A battery pack of 106 x 34 x 25 mm lies lengthwise on a robot's floor, on a 2 mm foam pad, and needs a holder that lets it slide out to the rear. Foam of 2 mm goes between pack and holder at the front, sides and top. A circuit board begins 5 mm in front of the pack. Motor tails stand 31 mm to each side of the pack's centre line, from 12 mm above the floor, and the cover is 57 mm above the floor. The holder is screwed down from under the floor with M3 screws. It also carries the battery's XT60 panel socket, facing rearward: a body of 15.6 x 8.2 mm, with two M3 screws 23 mm apart. Users unplug it through the rear end, once the end panel there is off. When fitted, that panel presses a foam block against the pack from behind, so that it can't slide out.

To keep the pack still yet free to the rear, I use a short tunnel over its front part. It is 70 mm long, so about 40 mm of the pack stays in the open, where fingers can grip it.

Inside, the tunnel allows for the pack and its foam; outside it is 41 mm wide and 30.5 mm high, and passes between the motor tails. At its front end a 22 mm flange is folded down as a stop. Pad and wall together take 3.5 mm of the 5 mm before the circuit board.

Six folds in one 1.5 mm sheet of 5052 aluminium make the whole part. The sides end in 13 mm feet with clinch nuts, since the screws come from below and nobody can reach a loose nut. At the rear a tab rises 20 mm above the roof and carries the socket, 11 mm up, so that the plug sits above the pack and out of its way. The tab ends 6.5 mm below the cover.

CAD program (CadQuery, mm):

```python
"""Battery holder, drawn upside down: the roof's outside lies at z = 0, the soles of the feet at z = 30.5, and the front is at -x.

The origin is the middle of the tunnel's length and width; BATTERY_X and HOLDER_X count from the robot's middle.
"""

import cadquery as cq

THICK = 2  # deck, side plates, end panels and switch pod
THIN = 1.5  # floor, cover, risers, upper panels and battery holder
FLANGE = 22  # over the outside of the bend
FOOT, FOOT_HOLE = {THIN: 13, THICK: 15}, {THIN: 7.5, THICK: 10}  # width of a foot and the place of its screws, from the outside of its leg
M3_CLEAR = 3.4
M3_CLINCH = 4.2
BATTERY = (106, 34, 25)
BATTERY_X = 66
PAD_T = 2
HOLDER_L, HOLDER_TAB, HOLDER_SCREW_PITCH = 70, 20, 44
HOLDER_W, HOLDER_H = BATTERY[1] + 2 * (PAD_T + THIN), BATTERY[2] + 2 * PAD_T + THIN
HOLDER_X = BATTERY_X - BATTERY[0] / 2 - PAD_T - THIN + HOLDER_L / 2
INLET_PITCH = 23
INLET_RISE = 11
PANEL_PLAY = 0.2
CONNECTORS = {
    "power": (2, 7.2, 4.3, 4.5, 15.6, 8.2, 12, 20),  # Amass XT60
    "motor": (2, 3.96, 1.5, 1.7, 8.6, 8.5, 9.4, 16.5),  # JST VH
    "signal": (4, 2.5, 0.8, 0.95, 12.4, 5.8, 7, 9.8),  # JST XH
    "panel": (3, 2.5, 0.8, 0.95, 9.9, 5.8, 7, 9.8),  # JST XH
    "payload": (5, 2.5, 0.8, 0.95, 14.9, 5.8, 7, 9.8),  # JST XH
}


def footed_section(reach, t, leg):
    """Half the floor and a flange whose end is folded outward again, as a foot."""
    return (
        cq.Workplane("YZ")
        .lineTo(reach - 2 * t, 0)
        .tangentArcPoint((reach, 2 * t), relative=False)
        .lineTo(reach, leg - 2 * t)
        .tangentArcPoint((reach + t, leg - t), relative=False)
        .lineTo(reach + FOOT[t], leg - t)
        .lineTo(reach + FOOT[t], leg)
        .lineTo(reach + t, leg)
        .tangentArcPoint((reach - t, leg - 2 * t), relative=False)
        .lineTo(reach - t, 2 * t)
        .tangentArcPoint((reach - 2 * t, t), relative=False)
        .lineTo(0, t)
        .close()
    )


def end_section(reach, t):
    """The floor with the front flange standing up and the rear tab hanging down."""
    return (
        cq.Workplane("XZ")
        .moveTo(2 * t - reach, t)
        .lineTo(reach - 2 * t, t)
        .tangentArcPoint((reach, -t), relative=False)
        .lineTo(reach, -HOLDER_TAB)
        .lineTo(reach - t, -HOLDER_TAB)
        .lineTo(reach - t, -t)
        .tangentArcPoint((reach - 2 * t, 0), relative=False)
        .lineTo(2 * t - reach, 0)
        .tangentArcPoint((-reach, 2 * t), relative=False)
        .lineTo(-reach, FLANGE)
        .lineTo(t - reach, FLANGE)
        .lineTo(t - reach, 2 * t)
        .tangentArcPoint((2 * t - reach, t), relative=False)
        .close()
    )


def holder_screw_places():
    return [(HOLDER_X + end * HOLDER_SCREW_PITCH / 2, side * (HOLDER_W / 2 + FOOT_HOLE[THIN])) for side in (-1, 1) for end in (-1, 1)]


width = HOLDER_W - 4 * THIN
holder = (
    footed_section(HOLDER_W / 2, THIN, HOLDER_H)
    .extrude(HOLDER_L / 2 - 2 * THIN, both=True)
    .mirror("XZ", union=True)
    .union(end_section(HOLDER_L / 2, THIN).extrude(width / 2, both=True))
)
holder = (
    holder.copyWorkplane(cq.Workplane("XY", origin=(0, 0, HOLDER_H)))
    .pushPoints([(x - HOLDER_X, y) for x, y in holder_screw_places()])
    .hole(M3_CLINCH, THIN)
)
inlet = cq.Workplane("YZ", origin=(HOLDER_L / 2, 0, -INLET_RISE))
holder = (
    holder.copyWorkplane(inlet)
    .rect(*[size + 2 * PANEL_PLAY for size in CONNECTORS["power"][4:6]])
    .cutBlind(-THIN)
    .copyWorkplane(inlet)
    .rarray(INLET_PITCH, 1, 2, 1)
    .hole(M3_CLEAR, THIN)
)

result = holder
```
